A sealed battery housing is closed by a flat screwed lid. This part seals the lid against the frame below. Datum: the housing's middle in plan, front toward -y; sizes in mm.

- The frame's opening is 570 × 200, its front corners cut by 24.3 at 45°.
- The smallest lid is 601 × 231, its front corners cut by 33.4.
- Sixteen blind nuts are welded tight into the frame. Their round heads, 8 across and 2 high, stand on it. The lid is screwed down onto them. They are at (±53, -108), (±158, -108), (±264, -108), (±293, -79), (±293, 15), (±288, 108), (±172, 108) and (±57, 108).
- IP65 at -10 to 40 °C, with the lid removable for service.
- It must stay in place while the lid is lowered.
- 40,000 a year.

The nut heads fix the closed gap at 2 mm. Closed-cell foam 3 mm thick is then squeezed by 33%, however hard the screws are tightened.

I use the whole land between the frame's opening and the lid's edge, a band 15.5 mm wide. The nuts stand within it, so each needs a hole. At 8.4 mm, a hole clears its nut by 0.2 mm all round: the foam doesn't ride up on the stop, and the sixteen heads locate the gasket without a groove. Beside each hole, 3.8 mm of foam remains toward the opening and 3.3 mm toward the outside. The inner strip is the one that keeps water from the housing, since the outer strip alone wouldn't stop a leak past a screw.

The ring is cut in one piece on a steel-rule die. It has no joint that could leak, and the piece from the middle can be used for smaller gaskets.

CAD program (FreeCAD, mm):

```python
"""Lid gasket."""

from math import sqrt
import FreeCAD as App
import Part
from FreeCAD import Vector

WIDTH, DEPTH, BEVEL = 610, 240, 36
FOAM = 3
SEALED_HEAD_D = 8
BACK_R = 10
OPENING_INSET, LID_INSET, SCREW_INSET = 20, 4.5, 12
SCREW_X, SCREW_Y = WIDTH / 2 - SCREW_INSET, DEPTH / 2 - SCREW_INSET
LID_SCREWS = [(s * x, y) for s in (-1, 1) for x, y in (
    (53, -SCREW_Y), (158, -SCREW_Y), (264, -SCREW_Y), (SCREW_X, -79), (SCREW_X, 15), (288, SCREW_Y), (172, SCREW_Y), (57, SCREW_Y))]


def plan_corners(inset=0):
    """The housing's outline from above, moved in by inset, anticlockwise from the rear left corner."""
    x, y, bevel = WIDTH / 2 - inset, DEPTH / 2 - inset, BEVEL - inset * (2 - sqrt(2))
    return [(-x, y), (-x, bevel - y), (bevel - x, -y), (x - bevel, -y), (x, bevel - y), (x, y)]


def plan(inset, front_r, height, z=0):
    points = [Vector(x, y, z) for x, y in plan_corners(inset)]
    solid = Part.Face(Part.makePolygon(points + points[:1])).extrude(Vector(0, 0, height))
    front = [e for e in solid.Edges if e.BoundBox.ZLength > height / 2 and e.CenterOfMass.y < 0]
    solid = solid.makeFillet(front_r, front)
    back = [e for e in solid.Edges if e.BoundBox.ZLength > height / 2 and e.CenterOfMass.y > 0]
    return solid.makeFillet(max(BACK_R - inset, front_r), back)


def discs(d, at, height, z=0):
    return [Part.makeCylinder(d / 2, height, Vector(x, y, z)) for x, y in at]


part = plan(LID_INSET, 5, FOAM)
part = part.cut(plan(OPENING_INSET, 6, FOAM + 2, -1))
part = part.cut(discs(SEALED_HEAD_D + 0.4, LID_SCREWS, FOAM + 2, -1))

result = part
Part.show(result)
```
